A four-pole M12 socket needs 40,000 female contacts a year. Datum: the front face of the plastic floor that holds each contact, positive toward the mating side.

- Floor: glass-filled polyamide, 2.0 mm thick, solid below −1.0 mm, with a hole of 1.69 mm +0.065/0. The contact is pressed in from the front and must stay put.
- Behind the floor, a 0.25 mm² stranded core is soldered on, in the open. Then liquid epoxy is poured there, and none may creep past the contact.
- In front, a plastic hole narrows from 2.2 mm to 1.9 mm at +14.7 mm, where a 1.2 mm entry begins.
- Mating pin: 1.0 mm, round tip, reaching back to +10.2 mm.
- Signal: 75 µA at up to 9 V, so the contact resistance must stay low for years in damp air.
- No cable pull reaches the contact.

A current of 75 µA cannot be trusted to break through tarnish, so the surface is gold. Straight on bronze, the gold would let copper creep through and tarnish in damp air, so about 2 µm of nickel must be plated between them. Beneath both is phosphor bronze, which keeps its spring.

The front is drilled 1.05 mm, wider than the pin, and slit for 7 mm into two fingers. After plating they are pinched to a mouth of 0.8 mm. The pin springs each finger back 0.1 mm and rides on smooth bore. The bore is 7.3 mm deep and ends at +7.2 mm, beyond the pin's tip.

A 2 mm bead stops the contact on the floor. Behind it, the 1.7 mm tail only centres. A barb 1.8 mm across bites all round into the solid part of the floor, by at least 0.045 mm on the diameter when it is full size; it holds the contact and blocks the resin. A groove ahead of the barb takes the plastic that it pushes aside.

The tail ends in a solder cup, 0.8 mm wide and 2.3 mm deep. Apart from the slit, all of it is turned from bar.

The part in FreeCAD (millimetres):

```python
"""Socket. Bored wider than the pin; the two fingers are set inward, and grip with the smooth bore at their mouth.

z = 0 is the solder cup's open end, and z points to the mating side; the front face of the floor is at z = 4.7.
"""

import FreeCAD as App
import Part
from FreeCAD import Vector
from math import sqrt

PLAY = 0.2                                      # ahead of the contact, and behind the connector's coupling nut
NUT_FLOAT = 0.8
BOSS_L = 7.8
BARREL_L = 29.5
SPIGOT_L = 4
RING_L = 6
RING_LIP = 1
NUT_LIP = 1
WELD_L = 3.5
FLANGE_T = 1.3
COLLAR_T = 1.2
ENTRY_L = 0.8
SHANK_D, TAIL_L, BEAD_D, BEAD_L = 1.7, 4.7, 2, 0.8          # the tail is pressed through the housing's floor, down to the bead
BARB_D, BARB_Z, BARB_L = 1.8, 3.5, 0.2                      # bites all round into the floor, and keeps the resin from the mating side
GROOVE_D, GROOVE_L = 1.6, 0.4                               # on the barb's mating side, for the plastic that it pushes aside
CUP_D, CUP_L = 0.8, 2.3                                     # solder cup for 0.25 mm2
SOCKET_BORE, SOCKET_DEPTH, SOCKET_LEAD = 1.05, 7.3, 0.15
SLIT_W, SLIT_L, SOCKET_MOUTH = 0.4, 7, 0.8                  # the pin springs each finger back 0.1, with 1.5 N
FLANGE_Z = BARREL_L + SPIGOT_L
RING_Z = FLANGE_Z + FLANGE_T + RING_LIP - RING_L
COUPLING_Z = RING_Z + RING_L + PLAY
CARRIER_Z = FLANGE_Z + FLANGE_T - WELD_L
TAIL_Z = CARRIER_Z - TAIL_L
COLLAR_Z = COUPLING_Z + NUT_LIP + NUT_FLOAT
BOSS_END = COLLAR_Z + COLLAR_T + BOSS_L
SOCKET_L = BOSS_END - ENTRY_L - PLAY - TAIL_Z
CUP = [(0, CUP_L), (CUP_D, CUP_L), (CUP_D, 0), (SHANK_D - 0.2, 0), (SHANK_D, 0.2)]
BARB = [(SHANK_D, BARB_Z - BARB_L), (BARB_D, BARB_Z), (GROOVE_D, BARB_Z + GROOVE_L / 4),
        (GROOVE_D, BARB_Z + 3 * GROOVE_L / 4), (SHANK_D, BARB_Z + GROOVE_L)]
BEAD = [(SHANK_D, TAIL_L), (BEAD_D, TAIL_L), (BEAD_D, TAIL_L + BEAD_L), (SHANK_D, TAIL_L + BEAD_L)]


def turn(*corners):
    """Revolves an outline of (diameter, z) about z."""
    points = [Vector(d / 2, 0, z) for d, z in corners]
    outline = Part.makePolygon(points + points[:1])
    return Part.Face(outline).revolve(Vector(0, 0, 0), Vector(0, 0, 1), 360)


mouth = SOCKET_MOUTH

root, floor, closed = SOCKET_L - SLIT_L, SOCKET_L - SOCKET_DEPTH, (SOCKET_BORE - mouth) / 2

# one finger's section, beside the slit
side = SLIT_W / 2
outer_y = sqrt((SHANK_D / 2) ** 2 - side ** 2)
inner_y = sqrt((SOCKET_BORE / 2) ** 2 - side ** 2)
outer_start, outer_end = Vector(side, -outer_y, root), Vector(side, outer_y, root)
inner_start, inner_end = Vector(side, inner_y, root), Vector(side, -inner_y, root)
section = Part.Wire([
    Part.Arc(outer_start, Vector(SHANK_D / 2, 0, root), outer_end).toShape(),
    Part.LineSegment(outer_end, inner_start).toShape(),
    Part.Arc(inner_start, Vector(SOCKET_BORE / 2, 0, root), inner_end).toShape(),
    Part.LineSegment(inner_end, outer_start).toShape(),
])

# the finger leans inward, and has a lead-in at its mouth
finger = Part.Face(section).extrude(Vector(-closed, 0, SLIT_L))
lead = Part.makeCone(
    SOCKET_BORE / 2 - SOCKET_LEAD, SOCKET_BORE / 2 + 2 * SOCKET_LEAD, 3 * SOCKET_LEAD,
    Vector(-closed, 0, SOCKET_L - 2 * SOCKET_LEAD),
)
finger = finger.cut(lead)
fingers = [finger, finger.mirror(Vector(0, 0, 0), Vector(1, 0, 0))]

socket = turn(
    *CUP, *BARB, *BEAD, (SHANK_D, root), (SOCKET_BORE, root), (SOCKET_BORE, floor), (0, floor)
).multiFuse(fingers).removeSplitter()

result = socket
Part.show(result)
```
